A piston for a 32 mm air cylinder, clamped between its rod and a magnet carrier. Datum: its rear face, z forward.

- Rod: 15.9 diameter before chrome and 15.965 after, its end at z = 4, chamfered 0.3 to 15.3; it holds the piston central, so the metal need not touch the bore
- O-ring 9 x 1.5 between the rod's end and the piston
- Carrier: hub of 19.74, reaching z = 1.5
- M8 screw through the middle, clamping with 7.8 kN
- Double-acting seal 32 x 24 x 3
- Front bumper, 25 outside and 18 inside, with its face at z = 30.9 when the piston is fully back; travel must be 25 to 26.5 mm
- 804 N thrust; 2.5 kN at a hard stop
- 10,000 a year

The travel allows a length of 4.4 to 5.9 mm; 5.5 gives 25.4 mm of travel. The seal groove takes 3.2 of that, with a 1.4 land in front and 0.9 behind.

The outside is 31.6, which leaves 0.2 mm all round, so only the seal rubs. Recesses 1.5 deep, 16 in front and 19.8 behind, centre the rod and the carrier. Between them a 2.5 mm web carries the clamping.

The small O-ring sits in a 12.6 pocket, 1.15 deep, which the rod's end closes. The rod bears on the ring of metal outside it, about 59 mm²: 7,800 / 59 = 132 MPa. That is within 6061-T6, and the piston stays light. Lands, groove and rod seat are turned in one chucking, so the seal runs true to the rod.

CAD program (CadQuery, mm):

```python
"""Piston."""

import cadquery as cq

BORE = 32
EDGE = 0.3  # edge break
GLAND_DEPTH = 1.15
HUB_SEAT = 19.8
PILOT = 1.5
PISTON_D, PISTON_L = BORE - 0.4, 5.5  # the rod guides it: only the seal touches the bore
PISTON_GROOVE_D = 24
SEAL_GROOVE_W = 3.2
FRONT_LAND = 1.4
PISTON_SEAL_Z = PISTON_L - FRONT_LAND - SEAL_GROOVE_W / 2
PISTON_HOLE = 8.5
ROD_GLAND_D = 12.6
ROD_BORE = 16

seal_groove = (
    cq.Workplane("XY")
    .workplane(offset=PISTON_SEAL_Z)
    .circle(BORE / 2)
    .circle(PISTON_GROOVE_D / 2)
    .extrude(SEAL_GROOVE_W / 2, both=True)
)

piston = (
    cq.Workplane("XY")
    .circle(PISTON_D / 2)
    .extrude(PISTON_L)
    .faces("<Z")
    .workplane()
    .hole(HUB_SEAT, PILOT)
    .faces(">Z")
    .workplane()
    .hole(ROD_BORE, PILOT)
    .faces("<Z or >Z")
    .edges()
    .chamfer(EDGE)
    .faces(">Z")
    .workplane(offset=-PILOT)
    .cboreHole(PISTON_HOLE, ROD_GLAND_D, GLAND_DEPTH)
    .cut(seal_groove)
)

result = piston
```
